At each end of the rover the nose cover has a large opening, and I'd like a panel to close it. Widths are from the centre line, heights from the ground, depth from the cover's front face.

The opening sits in a recess 2 mm deep. The recess has corners at (±40.1, 358.2), (±92.2, 346), (±92.2, 292.4) and (±38.4, 256.8), rounded to 7.2 mm. Round the opening it leaves a ledge 6.2 mm wide, which is all you have to fix to. The cover is sintered nylon. The wheels reach 48 mm further forward, so the panel may stand proud.

People will lean a palm on it when they steady the rover, and a thin flat sheet would give. It never needs to come off. Dust outside, no water. Make it light; four a year.

A flat lid 180 mm wide would have to be thick to resist a palm. I make it a shallow hollow form instead: slanting facets rise 8 mm in front of the cover to a flat field 112 mm wide and 76 high. The folds between the facets do the stiffening, and the front wall stays at 2.5 mm.

Such a shape would need a mould in sheet plastic, so at four a year it is laser-sintered in PA12. That also matches the cover, so both grow alike with heat and the joint isn't strained.

The edge follows the recess with 1.2 mm of gap all round, which takes up print tolerance. The panel bottoms on the ledge with a flat rim 6 mm wide, and 5 mm of that lies on the ledge for the adhesive. Its corners are rounded to 6 mm, to suit the recess. The back is open, so no powder is trapped.

The part in CadQuery (millimetres):

```python
"""Nose panel, drawn in place at the front end: x from the centre line, z up from the ground. Forward is -y, and the cover's front face lies at y = -447."""

import cadquery as cq

NOSE_PANEL = [(40, 357), (91, 345), (91, 293), (38, 258)]
NOSE_FIELD = [(34, 348), (56, 343), (56, 290), (32, 272)]
NOSE_FRONT_Y = 447
NOSE_TIP_Y = 455
SHELL = 2.5
BLEND = 6


def both(half):
    """A whole outline from its +x half."""
    return [*half, *((-x, *rest) for x, *rest in reversed(half) if x)]


def across(y):
    """The plane at y with the product's x and z as its axes; it faces forward."""
    return cq.Workplane("XZ", origin=(0, y, 0))


def inset(points, by):
    """A convex outline with each side moved inward."""
    ring, out = [cq.Vector(*p) for p in points], []
    middle = sum(ring, cq.Vector()) * (1 / len(ring))
    for a, b, c in zip(ring[-1:] + ring, ring, ring[1:] + ring[:1]):
        normals = [cq.Vector(-d.y, d.x).normalized() for d in (b - a, c - b)]
        m, n = [v if v.dot(middle - b) > 0 else v * -1 for v in normals]
        p = b + (m + n) * (by / (1 + m.dot(n)))
        out.append((p.x, p.y))
    return out


def outline(points, radius):
    """A polygon with its corners rounded."""
    return cq.Sketch().polygon([*points, points[0]]).vertices().fillet(radius).reset()


seat = NOSE_FRONT_Y - 2
panel = (
    across(-seat)
    .placeSketch(
        outline(both(NOSE_PANEL), BLEND),
        outline(both(NOSE_PANEL), BLEND).moved(cq.Location((0, 0, NOSE_FRONT_Y + 1 - seat))),
        outline(both(NOSE_FIELD), BLEND).moved(cq.Location((0, 0, NOSE_TIP_Y - seat))),
    )
    .loft(ruled=True)
)
cavity = (
    across(-seat)
    .polyline(inset(both(NOSE_PANEL), 6))
    .close()
    .workplane(offset=NOSE_TIP_Y - SHELL - seat)
    .polyline(inset(both(NOSE_FIELD), 1))
    .close()
    .loft()
)

result = panel.cut(cavity)
```
